We need the left half of a cover that keeps spray and knocks off a drone's motor mount; it meets the right half on the vertical plane through the arm. Take x inboard from the motor axis and heights from a plane 29 mm below the axis of the 50 mm arm tube. The mount offers an M4 thread at x 25, height 55, on a face 62 mm from the seam, and an M3 thread at x −60, height 20, on a face 11 mm from it; both faces lean 1.5° toward the seam on their way down. The rotor is 147.9 mm across with its lower edge at height 74, and a fixed rim 149 mm across ends 1 mm below that. The rim belongs to a screen whose tail, 88 mm wide, runs inboard to x 78.5 between heights 67.5 and 69.5. A controller, 56 mm along the arm and 114 mm across, is centred at x 107 with its lower edge at height 65. Cooling air enters from below. It is hosed daily, from −20 to 50 °C; 20,000 a year.

The half carries no flight load, so I mould it in unfilled PA6, which takes knocks well, with a 2.5 mm wall. It draws sideways, away from the seam. The straight edges of the openings lean 3° or more, so the two mould halves can shut on each other there without slides.

The motor opening has a radius of 75 mm. That is 0.5 mm outside the fixed rim and about 1 mm outside the rotor, so a guard pushed inward meets the rim first. The tube passes with 1 mm of clearance, and a large opening in the floor admits air. The chin, the pocket round the M3 screw, has its floor 16 mm below the edge where water can spill out. Dirt can clog the seam, and without another drain the chin would then stay wet after each hosing and could freeze. So its floor has a notch of 3 mm radius at x −65, centred on the seam; I ask the right half's designer for the same, and together they make a 6 mm hole.

Two bosses reach in to the mount's threads. Their screw heads sit in recesses starting at 8.5 and 6.4 mm, on floors 3 and 2.5 mm thick. The seam edge stands back 1.1 mm, so that the halves don't jam. Over the 62 mm from the side seat to the seam, PA6 grows about 0.75 mm in damp air (1.2% at 80% humidity) and 0.1 mm more than the aluminium mount from 20 to 50 °C, so edges only 0.05 mm back would meet with some 0.8 mm too much on each half. At 1.1 mm, 0.25 mm is left for the moulding's tolerance. I ask the same setback of the right half. When dry, the seam is then 2.2 mm open and lets in a little spray, as the floor's opening does.

The model, in FreeCAD:

```python
"""Guard left."""

import math

import FreeCAD as App
import Part
from FreeCAD import Vector

TUBE_D = 50
TUBE_Z = 29
DECK_Z = 57
CAST_DRAFT = 1.5
SIDE_SCREW, SIDE_SEAT = (25, 55), 62  # x and z of the guard's side screws; y of their seat
CHIN_SCREW = (-60, 20)
CHIN_SEAT = 12
SCREEN_TAIL_W = 88
MOULD_DRAFT = 1
GUARD_ROWS = [(25, -83, 17, -42, 86, 30, 61, 16), (57.5, -87.5, 18, -44, 87.5, 28, 59.5, 18), (75.5, -76.3, 23, -41, 76.3, 12, 56, 70)]
GUARD_WALL, GUARD_TAIL_X, GUARD_FLOOR, GUARD_TOP, GUARD_EYE_R, GUARD_SEAM = 2.5, 77.5, 26, 74.8, 75, 1.1  # the seam leaves each half room to swell
SKIRT_ROWS = [(0, 136.5, 135.5, 36, 116, 96, 14, 59), (-53, 135.5, 134.5, 37, 115.5, 95.5, 15, 60), (-58.5, 134, 132.5, 38.5, 114.5, 96.5, 24, 61)]
CHIN_ROWS = [(9, -76.5, 15, -73, 26.5, -53), (31, -83.2, 16, -73.5, 30.5, -41)]
CHIN_FLOOR, CHIN_R, GUARD_RIDGE_R, GUARD_EDGE_R = 10, 4, 7, 2
CHIN_DRAIN_X, CHIN_DRAIN_R = -65, 3  # a hole in the chin's floor, half in each half of the guard
FLOOR_WINDOW = ((-39, -62), (131.6, -50.5))  # x at the seam, and y of the corner, of its front and rear edge
SHUT_OFF = 3  # the least lean of the openings' straight edges, along which the mould's halves shut on each other
LID_Z = 65


def tan(degrees):
    return math.tan(math.radians(degrees))


def level(z):
    """The place of a profile drawn at a height."""
    return App.Placement(Vector(0, 0, z), App.Rotation())


def upright(y):
    """The place of a profile drawn in x and z."""
    return App.Placement(Vector(0, y, 0), App.Rotation(Vector(1, 0, 0), 90))


def outline(points, place):
    """A closed wire through points; a third number rounds a corner."""
    corners, ends, edges = [Vector(p[0], p[1], 0) for p in points], [], []
    for k, (p, corner) in enumerate(zip(points, corners)):
        r = p[2] if len(p) > 2 else 0
        back = (corners[k - 1] - corner).normalize()
        on = (corners[(k + 1) % len(points)] - corner).normalize()
        half = back.getAngle(on) / 2
        start = place.multVec(corner + back * (r / math.tan(half)))
        end = place.multVec(corner + on * (r / math.tan(half)))
        middle = place.multVec(corner + (back + on).normalize() * (r / math.sin(half) - r)) if r else None
        ends.append((start, middle, end))
    for (start, middle, end), following in zip(ends, ends[1:] + ends[:1]):
        if middle is not None:
            edges.append(Part.Arc(start, middle, end).toShape())
        edges.append(Part.LineSegment(end, following[0]).toShape())
    return Part.Wire(edges)


def split(shape, at, way):
    """The part of a solid that lies beyond a plane, on the side that way points to."""
    box = Part.makeBox(400, 400, 400, Vector(-200, -200, 0))
    box.Placement = App.Placement(at, App.Rotation(Vector(0, 0, 1), way))
    return shape.common(box).Solids[0]


def inset(points, by):
    """A convex outline's corners, moved in by so much from each edge; the edge on y = 0 moves out instead."""
    lines = []
    for a, b in zip(points, points[1:] + points[:1]):
        way = Vector(b[0] - a[0], b[1] - a[1], 0).normalize()
        shift = -1 if by and a[1] == b[1] == 0 else by
        lines.append((Vector(a[0], a[1], 0) + Vector(-way.y, way.x, 0) * shift, way))
    moved = []
    for p, (a, u), (b, v) in zip(points, lines[-1:] + lines, lines):
        corner = a + u * ((b - a).cross(v).z / u.cross(v).z)
        moved.append((corner.x, corner.y, *(r - by for r in p[2:])))
    return moved


def guard_level(z, wall):
    """The guard's floor, which leans toward the side for draft: a point and the way up."""
    return Vector(0, 0, z + wall), Vector(0, tan(MOULD_DRAFT), 1)


def guard_body(wall=0):
    """The right half of the guard, solid; with wall, the room inside it."""
    lean = tan(MOULD_DRAFT + 0.5)
    sections = []
    for k, (z, nose, nose_y, front, side, rear, tail, r) in enumerate(GUARD_ROWS):
        plan = [(nose - nose_y * lean, 0), (nose, -nose_y, r), (front, -side, r), (rear, -side, r), (GUARD_TAIL_X, -tail), (GUARD_TAIL_X + tail * lean, 0)]
        sections.append(outline(inset(plan, wall * (1.4 if k == 2 else 1)), level(z - 0.3 * wall * (k == 1))))
    ring = Part.makeLoft(sections, True, True)
    # one flat face near the seam, for the fillets to end on
    ring = split(ring, Vector(0, 0.5 if wall else -0.5, 0), Vector(0, -1, 0))
    ring = split(ring, *guard_level(GUARD_FLOOR, wall))
    ring = split(ring, Vector(0, 0, GUARD_TOP - wall), Vector(0, tan(MOULD_DRAFT), -1))

    def outer(shape):
        return [e for e in shape.Edges if e.CenterOfMass.y < -1 and e.CenterOfMass.x < GUARD_TAIL_X - 5]

    ring = ring.makeFillet(GUARD_RIDGE_R - wall, [e for e in outer(ring) if abs(e.CenterOfMass.z - GUARD_ROWS[1][0]) < 1])
    if not wall:
        ring = ring.makeFillet(GUARD_EDGE_R, [e for e in outer(ring) if e.CenterOfMass.z < GUARD_FLOOR + 2])

    plans = [[(front - half * lean, 0), (front, -half, CHIN_R), (x, -y, CHIN_R), (rear, -y - 1, CHIN_R), (rear + 1, 0)] for z, front, half, x, y, rear in CHIN_ROWS]
    chin = Part.makeLoft([outline(inset(plan, wall * 1.1), level(row[0])) for plan, row in zip(plans, CHIN_ROWS)], True, True)
    chin = split(chin, *guard_level(CHIN_FLOOR, wall))

    sections = []
    for k, (y, top, foot, foot_z, step, keel, keel_z, front) in enumerate(SKIRT_ROWS):
        high = LID_Z + 5 + y * lean
        side = [(front + wall, keel_z + 3 + wall), (keel - wall / 2, keel_z + wall), (step - wall / 2, foot_z + wall), (foot - wall, foot_z + wall), (top - wall, high - wall), (front + wall, high - wall)]
        sections.append(outline(side, upright(y + wall * (0.4, 0.4, 1)[k])))
    skirt = Part.makeLoft(sections, True, True)
    return ring.multiFuse([chin, skirt])


def guard_windows():
    """Openings for motor, controller, mount, tube and the chin's drain, each widening toward the seam."""
    lean, side = tan(SHUT_OFF), SKIRT_ROWS[-1][0]
    eye = Part.makeCylinder(GUARD_EYE_R, 20, Vector(0, 0, LID_Z))
    screen = outline([(40, 2), (41, -SCREEN_TAIL_W / 2 - 2), (82, -SCREEN_TAIL_W / 2 - 2), (83, 2)], level(52))
    screen = Part.Face(screen).extrude(Vector(0, 0, 33))
    seats = [(y, GUARD_TAIL_X - (y - side) * lean, LID_Z - 0.1 - (y - side) * lean) for y in (side - 2.5, 2)]
    mount = Part.makeLoft([outline([(x, z), (145, z), (145, 85), (x, 85)], upright(y)) for y, x, z in seats], True, True)
    (front, front_y), (rear, rear_y) = FLOOR_WINDOW
    floor = outline([(front, 2), (front + (2 - front_y) * lean, front_y), (-26, -75), (22, -75), (62, rear_y), (rear - (2 - rear_y) * lean, rear_y), (rear, 2)], level(0))
    floor = Part.Face(floor).extrude(Vector(0, 0, 45))
    tube = Part.makeCylinder(TUBE_D / 2 + 1, 20, Vector(125, 0, TUBE_Z), Vector(1, 0, 0))
    drain = Part.makeCylinder(CHIN_DRAIN_R, 3 * GUARD_WALL, Vector(CHIN_DRAIN_X, 0, CHIN_FLOOR - 1.5 * GUARD_WALL))
    return eye.multiFuse([screen, mount, floor, tube, drain])


GUARD_SCREWS = [  # x, z, y of the seat, hole, counterbore, floor
    (*SIDE_SCREW, SIDE_SEAT - (DECK_Z - SIDE_SCREW[1]) * tan(CAST_DRAFT), 4.5, 8.5, 3),
    (*CHIN_SCREW, CHIN_SEAT - (DECK_Z - CHIN_SCREW[1]) * tan(CAST_DRAFT), 3.4, 6.4, 2.5),
]


def guard_bosses():
    """The screw bosses, and the recesses and holes in them."""
    out = Vector(0, -1, 0)
    bosses, holes = [], []
    for x, z, seat, hole, recess, floor in GUARD_SCREWS:
        length = 28 if seat > 30 else 21
        r = recess / 2 + 2
        boss = Part.makeCone(r, r + length * tan(MOULD_DRAFT), length, Vector(x, -seat + 1, z), out)
        bosses.append(split(boss, Vector(x, -seat, z), Vector(0, -1, -tan(CAST_DRAFT))))

        deep = 28 if seat > 30 else 20
        holes.append(Part.makeCylinder(hole / 2, floor + 1, Vector(x, -seat + 0.5, z), out))
        holes.append(Part.makeCone(recess / 2, recess / 2 + deep * tan(MOULD_DRAFT), deep, Vector(x, -seat - floor, z), out))
    return bosses, holes


def make_guard_right():
    bosses, holes = guard_bosses()
    room = guard_body(GUARD_WALL)
    for boss in bosses:
        room = room.cut(boss)
    guard = guard_body().cut(room).cut(guard_windows())
    for hole in holes:
        guard = guard.cut(hole)
    return split(guard, Vector(0, -GUARD_SEAM, 0), Vector(0, -1, 0)).removeSplitter()


guard = make_guard_right().mirror(Vector(0, 0, 0), Vector(0, 1, 0))

result = guard
Part.show(result)
```
